Needed: 8,000 a year of the piece that hangs a spray rod on a drone's arm.

- The arm is a carbon tube, 40 mm across with a 1.5 mm wall. It must not be crushed or drilled, and the user sets the rod's place along and round it.
- The rod hangs from a swivel: a barrel 12 mm across and 26 mm long, bored 4.2 mm, with a blade 4 mm thick and 19 mm wide straight down from its axis.
- The barrel lies parallel to the arm, level with its axis and 33 mm beside it. An M4 x 40 screw with a lock nut is its pin.
- The rod must stop when it hangs plumb, and after swinging 135 degrees outward and up. Friction should hold it between.
- The rod weighs about 0.2 kg, so 4 N in a hard landing. Crops knock it.
- Pesticide and sun.

To grip carbon without crushing it, the clamp goes all the way round. A 34 mm long ring with a 40.1 mm bore spreads the pressure, and one M3 screw closes it at a slit opposite the rod. The nut lies in a hexagonal pocket, so one key is enough to move the rod.

Ring and swivel housing are one moulding in PA6-GF30, with slides for the bore, the slit and the pocket. The barrel sits in a pocket 26.2 mm long, between two 3.9 mm cheeks. Each moulding can be 0.1 mm out, so in a pocket of 26 mm, like the barrel, many barrels would go in only by force. Cheeks and pocket make 34 mm, which suits the M4 x 40 screw. Tightening it draws the cheeks in by 0.1 mm each and presses them on the barrel's ends for friction.

The pocket's own edges are the stops, so no extra piece is needed. Its floor ends 2 mm inboard of the pin, where the hanging blade's face meets it. Its roof ends 3.7 mm outboard, where the blade arrives at 135 degrees. The pocket leaves 0.5 mm above and below the barrel.

The model, in FreeCAD:

```python
"""Rod clamp. x along the arm, y toward the swivel."""

import math
import FreeCAD as App
import Part
from FreeCAD import Vector

DRAFT = 1
DEEP_DRAFT = 0.6
PIN_DRAFT = 0.5
WALL = 3
COVE = 1.5
CLEAR = {3: 3.4, 4: 4.5, 6: 6.6}  # ISO 273 clearance holes
SLIT, EAR_HALF, EAR_OUT, EAR_LONG = 1.6, 4.5, 9, 12  # clamp ears, drawn shut by an M3 x 12 and its nut
GRIP_PLAY, LEAD_IN = 0.1, 0.6
TRAP_FLATS, TRAP_WALL, TRAP_HIGH = 5.7, 1.5, 1.8  # keeps an M3 nut from turning
TUBE_D = 40
SWIVEL_OUT = 33
SWIVEL_RANGE = 135
SWIVEL_D, SWIVEL_HALF, SWIVEL_HOLE, SWIVEL_CHEEK, TONGUE = 12, 13, 4.2, 3.9, (12, 4, 14)
SWIVEL_PLAY = 0.1  # at each end of the barrel, as both mouldings can be 0.1 mm out; the pin's screw draws it shut
FAR = 400  # past any piece
ALONG_X = App.Placement(Vector(0, 0, 0), App.Rotation(Vector(1, 1, 1), 120)).toMatrix()  # sketches in y, z


def tan(degrees):
    return math.tan(math.radians(degrees))


def rounded_box(x0, x1, y0, y1, z, r):
    """A rectangular outline at height z, with corners of radius r."""
    centres = [(x1 - r, y1 - r), (x0 + r, y1 - r), (x0 + r, y0 + r), (x1 - r, y0 + r)]
    arcs = []
    for i, (x, y) in enumerate(centres):
        circle = Part.Circle(Vector(x, y, z), Vector(0, 0, 1), r)
        arcs.append(Part.ArcOfCircle(circle, i * math.pi / 2, (i + 1) * math.pi / 2))
    edges = []
    for arc, following in zip(arcs, arcs[1:] + arcs[:1]):
        edges.append(arc.toShape())
        edges.append(Part.LineSegment(arc.EndPoint, following.StartPoint).toShape())
    return Part.Wire(edges)


def ridged(x0, x1, y0, y1, half, r):
    """An outline extruded both ways from the parting line, with draft."""
    d = half * tan(DEEP_DRAFT)
    low, high = (rounded_box(x0 + d, x1 - d, y0 + d, y1 - d, z, r - d) for z in (-half, half))
    return Part.makeLoft([low, rounded_box(x0, x1, y0, y1, 0, r), high], True, True)


def turned(profile):
    """A section of (radius, height) points, revolved."""
    points = [Vector(x, 0, z) for x, z in profile]
    face = Part.Face(Part.makePolygon(points + points[:1]))
    return face.revolve(Vector(0, 0, 0), Vector(0, 0, 1), 360)


def lead_bore(d, z0, z1):
    """A parallel bore with a lead-in at both its ends."""
    r = d / 2
    return turned([(0, z0), (r + LEAD_IN, z0), (r, z0 + LEAD_IN), (r, z1 - LEAD_IN), (r + LEAD_IN, z1), (0, z1)])


def nut_trap(face, at):
    """A collar with a hexagon in it, on a face that looks down at z = face."""
    r, high = TRAP_FLATS / 2 + TRAP_WALL, TRAP_HIGH + 0.5
    collar = Part.makeCone(r, r - high * tan(DRAFT), high, Vector(0, 0, face + 0.5), Vector(0, 0, -1))
    corner = TRAP_FLATS / 2 / math.cos(math.radians(30))
    points = [Vector(corner * math.cos(math.radians(a)), corner * math.sin(math.radians(a)), face) for a in range(0, 360, 60)]
    hexagon = Part.Face(Part.makePolygon(points + points[:1])).extrude(Vector(0, 0, -TRAP_HIGH))
    return collar.cut(hexagon).translated(at)


POCKET_HALF = SWIVEL_HALF + SWIVEL_PLAY
SWIVEL_ROOM = SWIVEL_D / 2 + 0.5
SWIVEL_ROOF = (SWIVEL_ROOM * math.cos(math.radians(180 - SWIVEL_RANGE)) - TONGUE[1] / 2) / math.sin(math.radians(180 - SWIVEL_RANGE))
ROD_EAR_Y = -TUBE_D / 2 - WALL - EAR_OUT / 2


def swivel_pocket():
    """The swivel's room in the clamp; its floor and roof end where they stop the swivel."""
    section = [(-SWIVEL_ROOM - 3, -SWIVEL_ROOM), (-TONGUE[1] / 2, -SWIVEL_ROOM), (-TONGUE[1] / 2, -20), (20, -20), (20, 20), (SWIVEL_ROOF, 20), (SWIVEL_ROOF, SWIVEL_ROOM), (-SWIVEL_ROOM - 3, SWIVEL_ROOM)]
    points = [Vector(-POCKET_HALF, y + SWIVEL_OUT, z) for y, z in section]
    core = Part.Face(Part.makePolygon(points + points[:1])).extrude(Vector(2 * POCKET_HALF, 0, 0))
    floor = SWIVEL_OUT - SWIVEL_ROOM - 3
    return core.makeFillet(COVE, [e for e in core.Edges if abs(e.CenterOfMass.y - floor) < 0.01])


half, r = POCKET_HALF + SWIVEL_CHEEK, TUBE_D / 2 + WALL

barrel = Part.makeCylinder(r, 2 * half, Vector(0, 0, -half)).transformed(ALONG_X)
housing = rounded_box(r - 4, SWIVEL_OUT + SWIVEL_ROOM + 1, -SWIVEL_ROOM - WALL + 0.5, SWIVEL_ROOM + WALL - 0.5, -half, 2)
housing = Part.Face(housing).extrude(Vector(0, 0, 2 * half)).transformed(ALONG_X)
ears = ridged(-EAR_LONG / 2, EAR_LONG / 2, -r - EAR_OUT, 2 - r, EAR_HALF, 1.5)
clamp = barrel.fuse(housing).fuse(ears).removeSplitter()

# inside corners, where the housing and the ears meet the barrel
corners = [
    e for e in clamp.Edges
    if abs(e.CenterOfMass.x) < half - 1
    and all(abs(math.hypot(v.Y, v.Z) - r) < 0.001 for v in e.Vertexes)
]
clamp = clamp.makeFillet(COVE, corners)
clamp = clamp.fuse(nut_trap(-EAR_HALF, Vector(0, ROD_EAR_Y, 0))).removeSplitter()

clamp = clamp.cut(swivel_pocket())
clamp = clamp.cut(lead_bore(TUBE_D + GRIP_PLAY, -half, half).transformed(ALONG_X))

# the slit narrows from both ends toward the middle
wide = SLIT / 2 + 0.1
narrow = wide - half * tan(PIN_DRAFT)
points = [Vector(x, -FAR, z) for x, z in [(-half, -wide), (0, -narrow), (half, -wide), (half, wide), (0, narrow), (-half, wide)]]
clamp = clamp.cut(Part.Face(Part.makePolygon(points + points[:1])).extrude(Vector(0, FAR, 0)))

clamp = clamp.cut(Part.makeCylinder(SWIVEL_HOLE / 2, 2 * half, Vector(-half, SWIVEL_OUT, 0), Vector(1, 0, 0)))
clamp = clamp.cut(Part.makeCylinder(CLEAR[3] / 2, 2 * r, Vector(0, ROD_EAR_Y, -r)))

result = clamp.removeSplitter()
Part.show(result)
```
